Inside a camera housing for 100 m of water, a board camera has to sit centred behind a glass window 38 mm across. The housing's bore is 38.1 mm and ends at a ledge that leaves a 34.9 mm opening; taking the ledge as zero, the window's inner face lies 15 mm further out and has nothing else behind it, so this part also takes the sea's 1.13 kN from the glass to the ledge. The camera's 30 mm board lies against the part from behind, level with the ledge, on two M2 screws 20 mm apart, and its lens, 14 mm across, reaches 13 mm forward. It is dry inside, and 100 are needed a year.

The part is a spacer under load as well as a camera mount. Acetal is softer than glass, so the window beds on it without a hard point, and it turns easily from bar.

It is a cup 38 mm across and 15 mm long, which sets the window's place. Its rim is 2.5 mm wide and bears 1,130 N / 279 mm² = 4 MPa. At the ledge, after the edge's 0.5 mm chamfer, about 117 mm² carry 10 MPa. Rim and ledge lie almost in line, so the load runs straight down the wall and hardly bends the floor.

The floor is 5 mm thick, which gives the M2 screws their thread. A 15 mm hole lets the 14 mm lens through, and the lens ends 2 mm short of the glass. The 33 mm bore in front keeps the view open.

CAD program (CadQuery, mm):

```python
"""Camera carrier. z runs outward to the window; the housing's ledge, the brief's zero, lies at z = 74."""

import cadquery as cq

EDGE = 0.5
WINDOW_R = 19
WINDOW_Z = 89
CARRIER_Z, CARRIER_WALL, CARRIER_BORE_R, LENS_HOLE_R, CAMERA_SCREW_X = 74, 5, 16.5, 7.5, 10

CARRIER_PROFILE = [(LENS_HOLE_R, CARRIER_Z), (WINDOW_R - EDGE, CARRIER_Z), (WINDOW_R, CARRIER_Z + EDGE), (WINDOW_R, WINDOW_Z), (CARRIER_BORE_R, WINDOW_Z),
                   (CARRIER_BORE_R, CARRIER_Z + CARRIER_WALL), (LENS_HOLE_R, CARRIER_Z + CARRIER_WALL)]
CARRIER_TAPS = [(x, 0) for x in (-CAMERA_SCREW_X, CAMERA_SCREW_X)]

carrier = (
    cq.Workplane("XZ")
    .polyline(CARRIER_PROFILE)
    .close()
    .revolve(360, (0, 0, 0), (0, 1, 0))
    .faces("<Z")
    .workplane(origin=(0, 0, CARRIER_Z))
    .pushPoints(CARRIER_TAPS)
    .hole(2, CARRIER_WALL)
)

result = carrier
```
